- Connects a small spring brake to a wrist motor by a belt, so that the robot's wrist stays put without power.
- Measure from the brake's mounting face.
- Brake shaft: Ø8, shoulder at 5.5, end at 14.5, key 2 mm wide from 6 to 14, M4 thread in the end.
- A 5 mm plate lies on the mounting face, with a Ø14 hole round the shaft. On it stand the heads of the brake's two M3 screws, Ø5.7 and 1.65 high, 15 mm either side of the shaft's axis.
- Belt: HTD 3M, 150 mm long, 6 mm wide, from 8.5 to 14.5, to a 20-tooth pulley 45 mm away. Brake and motor turn at the same speed, up to 6,000 rpm.
- Holding torque: 0.3 N·m.
- Dry, under a cover.
- Two in each robot, 800 a year.

Equal speeds mean 20 teeth here too, and the belt confirms it: (150 − 20 × 3) / 2 = 45 mm between centres. The pull is 0.3 / 0.00955 = 31 N, so low inertia matters more than strength. I use 6061-T6, turned and toothed on the mill.

The pulley is only 9.5 mm long. A Ø22 flange, 2.5 mm thick, rests on the shaft's shoulder and clears the plate by 0.5 mm and the screw heads beside it by 1.15 mm. The teeth follow, 7 mm wide for the 6 mm belt.

The pulley ends 0.5 mm beyond the shaft. A disc under the end screw therefore clamps it against the shoulder and guides the belt's outer edge, and no set screw is needed. Between keyway and groove root 2.9 mm of metal remains.

CAD program (build123d, mm):

```python
"""Brake pulley. z runs outward along the shaft; the brake's mounting face is at z = 23."""

import math
from collections import namedtuple
from build123d import *

TOP = Plane.XY
FRONT = Plane.YZ
Flat = namedtuple("Flat", "name level")
Pocket = namedtuple("Pocket", "name outlines top floor cutter root", defaults=(0,))
Spigot = namedtuple("Spigot", "name d top floor outer at lead", defaults=((0, 0), True))
Gland = namedtuple("Gland", "name d width top floor")
Holes = namedtuple("Holes", "name at d top depth kind through", defaults=("drill", False))
Turned = namedtuple("Turned", "start outside inside edge grooves necks", defaults=((), 0.5, (), ()))  # steps (diameter, up to[, end diameter]); grooves in the bore, necks outside
Pulley = namedtuple("Pulley", "teeth pitch bore hub bands set_screws", defaults=((),))


def polar(r, angle, about=(0, 0)):
    return about[0] + r * math.cos(math.radians(angle)), about[1] + r * math.sin(math.radians(angle))


def rounded(corners):
    """The outline of a polygon with corners (u, v, radius)."""
    circles = []
    for before, (u, v, r), after in zip(corners[-1:] + corners, corners, corners[1:] + corners[:1]):
        a, b = math.atan2(v - before[1], u - before[0]), math.atan2(after[1] - v, after[0] - u)
        turn = (b - a + math.pi) % math.tau - math.pi
        r = math.copysign(r, turn)
        circles.append((*polar(r / math.cos(turn / 2), math.degrees(a + turn / 2) + 90, (u, v)), r))
    return circles


def oblong(u0, u1, v0, v1, r):
    return rounded([(u0, v0, r), (u1, v0, r), (u1, v1, r), (u0, v1, r)])


def pitch_radius(pulley):
    return pulley.teeth * pulley.pitch / math.tau


LEAD_IN = 0.5
PITCH = {3: 0.5, 4: 0.7, 5: 0.8, 6: 1, 8: 1.25, 10: 1.5, 12: 1}  # by thread; 12 is a fine thread
KEYWAY = {8: (2, 5), 10: (3, 6.4), 11: (4, 7.3), 14: (5, 9.3)}  # DIN 6885 by shaft: width, depth from the axis
GROOVE = {5: (1.6, 2.15, 0.57, 1.7, 0.5), 3: (0.9, 1.25, 0.38, 1.2, 0.25)}  # HTD 5M and 3M: groove radius and depth, pitch line over the tips, belt's back, tip radius
BRAKE_BAND = (31, 38)
BRAKE_PULLEY = Pulley(20, 3, 8, (28.5, (22, 31)), [BRAKE_BAND])


def tangents(circles, inset=0):
    """For each circle of an outline: where the outline reaches it, its middle, where it leaves, its radius and the angle turned."""
    circles = [(u, v, r - inset if r else 0) for u, v, r in circles]
    ways = [math.degrees(math.atan2(b[1] - a[1], b[0] - a[0]) - math.asin((b[2] - a[2]) / math.dist(a[:2], b[:2]))) - 90 for a, b in zip(circles, circles[1:] + circles[:1])]
    arcs = []
    for (u, v, r), come, go in zip(circles, ways[-1:] + ways, ways):
        turn = (go - come) % 360 if r >= 0 else -((come - go) % 360)
        arcs.append((*(polar(r, come + turn * k, (u, v)) for k in (0, 0.5, 1)), r, turn))
    return arcs


def sketch(circles, plane=TOP, level=0, inset=0):
    """The face inside an outline."""
    if len(circles) == 1:
        edges = [Edge.make_circle(circles[0][2] - inset, Plane(circles[0][:2]))]
    else:
        arcs, edges = tangents(circles, inset), []
        for (start, middle, end, r, _), following in zip(arcs, arcs[1:] + arcs[:1]):
            edges += ([Edge.make_three_point_arc(start, middle, end)] if r else []) + [Edge.make_line(end, following[0])]
    return Face(Wire(edges)).moved(plane.offset(level).location)


def prism(circles, plane, low, high, mode=Mode.ADD, inset=0):
    return extrude(sketch(circles, plane, low, inset), high - low, dir=plane.z_dir, mode=mode)


def spun(corners, plane=TOP, at=(0, 0), mode=Mode.ADD):
    """A body of revolution about the plane's normal, from corners (radius, level[, fillet])."""
    centre = plane.from_local_coords(at)
    half = Plane(centre, plane.x_dir, -plane.y_dir)
    if sum(a[0] * b[1] - a[1] * b[0] for a, b in zip(corners, corners[1:] + corners[:1])) < 0:
        corners = corners[::-1]
    return revolve(sketch(rounded([(*c, 0)[:3] for c in corners]), half), Axis(centre, plane.z_dir), mode=mode)


def edges_at(part, plane, level):
    """The edges that lie at one level of a side."""
    return [e for e in part.edges() if all(abs(plane.to_local_coords(e @ t).Z - level) < 1e-4 for t in (0, 0.3, 0.7))]


def drilled_depth(holes):
    """How far the drill's full diameter goes: a tap and a reamer need room under them."""
    if holes.through:
        return holes.depth + 0.5
    return holes.depth + (2 * PITCH[holes.d] if holes.kind == "tap" else 1 if holes.kind == "ream" else 0)


def drill_size(holes):
    return round(holes.d - (PITCH[holes.d] if holes.kind == "tap" else 0.2 if holes.kind == "ream" else 0), 2)


def hole_section(holes):
    r, core, end = holes.d / 2, drill_size(holes) / 2, holes.top - drilled_depth(holes)
    if holes.through or holes.kind == "flat":
        return [(0, holes.top), (0, end), (r, end), (r, holes.top)]
    step = [(core, holes.top - holes.depth), (r, holes.top - holes.depth)] if core < r else []
    return [(0, holes.top), (0, end - core * math.tan(math.radians(20))), (core, end), *step, (r, holes.top)]


def removed_by(feature, side):
    """The bodies that one machined feature takes away."""
    f = feature
    if isinstance(f, Flat):
        return [prism([(0, 0, 600)], side, f.level, f.level + 20, Mode.PRIVATE)]
    if isinstance(f, Pocket):
        rooms = [prism(outline, side, f.floor, f.top, Mode.PRIVATE) for outline in f.outlines]
        return [room.fillet(f.root, edges_at(room, side, f.floor)) for room in rooms] if f.root else rooms
    if isinstance(f, Holes):
        return [spun(hole_section(f), side, at, Mode.PRIVATE) for at in f.at]
    r = f.d / 2
    if isinstance(f, Gland):
        return [spun([(r, f.floor), (r + f.width, f.floor), (r + f.width, f.top), (r, f.top)], side, mode=Mode.PRIVATE)]
    if isinstance(f, Spigot):
        tip = [(r - LEAD_IN, f.top), (r, f.top - LEAD_IN)] if f.lead else [(r, f.top)]
        return [spun([(r, f.floor), (f.outer / 2, f.floor), (f.outer / 2, f.top), *tip], side, f.at, Mode.PRIVATE)]
    mouth = [(r, f.top - LEAD_IN), (r + LEAD_IN, f.top)] if f.fit and f.lead else [(r, f.top)]
    return [spun([(0, f.top), (0, f.floor), (r, f.floor), *mouth], side, f.at, Mode.PRIVATE)]


def machine(cuts):
    """Takes the machined features off the part that is being built, side by side."""
    for side, features in cuts:
        add([body for feature in features for body in removed_by(feature, side)], mode=Mode.SUBTRACT)


def contour(start, steps, edge, way):
    """Corners (radius, z) of a turned outside (way 1) or bore (way -1), with a chamfer on each outer edge."""
    points, z = [], start
    for k, (d, to, *end) in enumerate(steps):
        r0, r1 = d / 2, (end or [d])[0] / 2
        rise = way * (r0 - steps[k - 1][::2][-1] / 2) if k else 9
        fall = way * (r1 - steps[k + 1][0] / 2) if k + 1 < len(steps) else 9
        if rise > edge:
            points += [(r0 - way * edge, z), (r0, z + edge)]
        elif rise > 0:
            points += [(r0, z + edge)]
        elif rise < 0:
            points += [(r0, z)]
        if end or fall <= 0:
            points += [(r1, to)]
        else:
            points += [(r1, to - edge)] + [(r1 - way * edge, to)] * (fall > edge)
        z = to
    return points


def contours(turned):
    """The outside and the bore of a turned piece."""
    return contour(turned.start, turned.outside, turned.edge, 1), contour(turned.start, turned.inside, turned.edge, -1)


def turn(outside, inside):
    spun(outside + (inside[::-1] or [(0, outside[-1][1]), (0, outside[0][1])]))


def block(u0, u1, v0, v1, z0, z1, r=0, mode=Mode.ADD, side=TOP):
    return prism(oblong(u0, u1, v0, v1, r), side, z0, z1, mode)


def keyway(bore, z0, z1):
    width, depth = KEYWAY[bore]
    block(0, depth, -width / 2, width / 2, z0, z1, mode=Mode.SUBTRACT)


def tip_radius(pulley):
    return round(pitch_radius(pulley) - GROOVE[pulley.pitch][2], 2)


def pulley_blank(pulley):
    steps = sorted([*pulley.hub[1:], *((2 * tip_radius(pulley), z1) for _, z1 in pulley.bands)], key=lambda step: step[1])
    return Turned(min(pulley.hub[0], pulley.bands[0][0]), steps, [(pulley.bore, steps[-1][1])], 0.3)


def set_screw_hole(pulley):
    """A set screw bears on the key, or on a flat of the shaft."""
    d, end = pulley.hub[-1] if len(pulley.bands) > 1 else (2 * tip_radius(pulley), pulley.bands[0][1] - 0.75)
    return Holes("set screw", [(0, end - 2.75)], 3, d / 2, (d - pulley.bore) / 2, "tap", True)


def groove_outline(pulley):
    """One groove: a round root, flared flanks and rounded tips, closed in the air outside the pulley."""
    root, depth, _, _, corner = GROOVE[pulley.pitch]
    tip, aside = tip_radius(pulley), root + corner + 0.05
    centre = (math.sqrt((tip - corner) ** 2 - aside ** 2), aside)
    side = [(*polar(0.6, 80, polar(corner + root, -10, centre)), root), (*centre, -corner)]
    return [(tip - depth + root, 0, root), *((u, -v, r) for u, v, r in reversed(side)), *side]


pulley = BRAKE_PULLEY

blank = pulley_blank(pulley)
with BuildPart() as piece:
    turn(*contours(blank))
    for band in pulley.bands:
        groove = prism(groove_outline(pulley), TOP, *band, Mode.PRIVATE)
        with PolarLocations(0, pulley.teeth):
            add(groove, mode=Mode.SUBTRACT)
    if pulley.bore in KEYWAY:
        keyway(pulley.bore, blank.start, blank.outside[-1][1])
    machine([(FRONT.rotated((0, 0, angle)), [set_screw_hole(pulley)]) for angle in pulley.set_screws])

result = piece.part
```
